A moulded phenolic handwheel needs a core that fixes it to a valve's drive shank. Heights are from the underside of the wheel's hub.

The shank is hardened steel, 6.25 mm in diameter, and enters 12.3 mm. It has a flat 2.5 mm from its axis, 6 mm long and centred at 6 mm. An M4 x 6 set screw with a 2.5 mm point bears on it and is reached from the side. Hand torque is 2 N m either way. The wheel comes off whenever the valve is fitted in a panel.

Resin is moulded round and over the core under pressure, and must not get into the shank's hole. The hub is 25 mm across and the resin's top face is at 21.7 mm. Leave at least 4 mm of resin all round and above. The quantity is 5,000 a year.

The core has to be drilled, tapped and knurled, and sees only hand loads. Free-cutting brass C360, turned from bar, suits that.

The bore is 6.35 mm, so the shank slides in with 0.1 mm of play, and 13.5 mm deep, so it never bottoms. It is blind, with about 1.6 mm of brass left above the drill point, so resin cannot enter from the top.

At 16 mm across and 17 mm tall, it leaves over 4 mm of resin round it and 4.7 mm above. The M4 hole is at 6 mm, opposite the shank's flat, with 4.8 mm of thread. If the torque tips the screw's point on the flat, the force is 2,000 N mm / 1.25 mm = 1.6 kN. Over about 30 mm² of thread in shear that is 53 MPa, which brass carries.

A diamond knurl keys the core in the resin. It stays above the screw hole, so the mould can seal there.

The part in CadQuery (millimetres):

```python
"""Wheel insert."""

from math import radians, tan
import cadquery as cq

SCREW_D = 4
CONE = 118  # drill point
POINT = 1 / tan(radians(CONE / 2))
BREAK = 0.3  # broken edges
HUB_BORE = 6.35
SCREW_Z = 6
INSERT_D, INSERT_L, INSERT_BORE_L = 16, 17, 13.5


def half(*steps):
    """Half section of a round piece, from (diameter, height) corners."""
    return cq.Workplane("XZ").polyline([(d / 2, z) for d, z in steps]).close()


# a diamond knurl above the screw keys it in the resin; drawn plain
body = half(
    (HUB_BORE + 2 * BREAK, 0),
    (INSERT_D, 0),
    (INSERT_D, INSERT_L),
    (0, INSERT_L),
    (0, INSERT_BORE_L + HUB_BORE / 2 * POINT),
    (HUB_BORE, INSERT_BORE_L),
    (HUB_BORE, BREAK),
).revolve(360, (0, 0, 0), (0, 1, 0))

screw_hole = cq.Workplane("YZ").center(0, SCREW_Z).circle(SCREW_D / 2).extrude(INSERT_D)

result = body.cut(screw_hole)
```
